A 13.4 kg chemical pump stands on a flat wet-bench tray, whose clamps grip an edge 7 mm high at front and back, 194 mm apart over the edges. Design the base between the tray and the pump's body, whose flat underside is 106 mm wide and 180 mm deep and has M8 threads, 20.5 mm deep, at x = ±35 and y = ±72 mm from its centre. A 6 mm air vent opens downward 75 mm to the right of that centre and must stay free, acid fumes and drips are always present, and 500 bases are needed a year. The pump's heads carry on level with the body's underside at left and right, and four M6 screws also hold the base from below, on 112 x 100 mm about the same centre.

The base has to carry 13.4 x 9.81 = 131 N, fit the tray's clamps and live with acid drips. PP withstands the drips, and a flat plate with a few holes is quickly milled from stock.

It is 194 mm long and 12 mm thick. At front and back the top is cut down to 7 mm over the last 4 mm, which gives the clamps their edge. The full thickness ends 93 mm from the centre, so the ledges lie 3 mm clear of the body's faces.

The width of 132 mm supports the whole body and ends 6 mm short of the air vent.

Four 9 mm holes take the M8 screws. They are countersunk to 18 mm from below, so that the heads lie flush and the underside stays flat on the tray. The countersinks are 4.5 mm deep and leave 7.5 mm of plate under the heads. Drips that run under the base reach these heads and would corrode stainless steel, so the screws are PVDF. If the pump is lifted by its base, it rests on the plate and does not pull the screws. Even if it hung upside down from the base, each screw would be pulled with only 131 / 4 = 33 N. Over the 36.6 mm² of an M8 thread that is 0.9 MPa, and PVDF bears about 50 MPa. They are tightened only lightly, as plastic threads strip sooner than steel ones. Four M6 threads also pass through, on 112 x 100 mm, for the screws from below. The program draws them as plain 6 mm holes, in which an M6 screw would not hold, so they must be drilled 5 mm and tapped. The screws may enter them 12 mm at most, or they press on the pump's heads.

The part in CadQuery (millimetres):

```python
"""Base."""

import cadquery as cq

BASE_W, BASE_L, BASE_H, LEDGE_W, LEDGE_H = 132, 194, 12, 4, 7
BASE_SCREWS = [(x, y) for x in (-35, 35) for y in (-72, 72)]  # M8, of PVDF: acid drips reach their heads
SCREW_HOLE = 9
SCREW_SINK = 18
MOUNTS = [(x, y) for x in (-56, 56) for y in (-50, 50)]  # M6, from below
M6 = (6, 1)
UP = (True, True, False)

base = (
    cq.Workplane("XY")
    .box(BASE_W, BASE_L, LEDGE_H, centered=UP)
    .union(cq.Workplane("XY").box(BASE_W, BASE_L - 2 * LEDGE_W, BASE_H, centered=UP))
    .faces("<Z")
    .workplane(origin=(0, 0, 0))
    .pushPoints(BASE_SCREWS)
    .cskHole(SCREW_HOLE, SCREW_SINK, 90)
    .pushPoints(MOUNTS)
    .hole(M6[0])
)

result = base
```
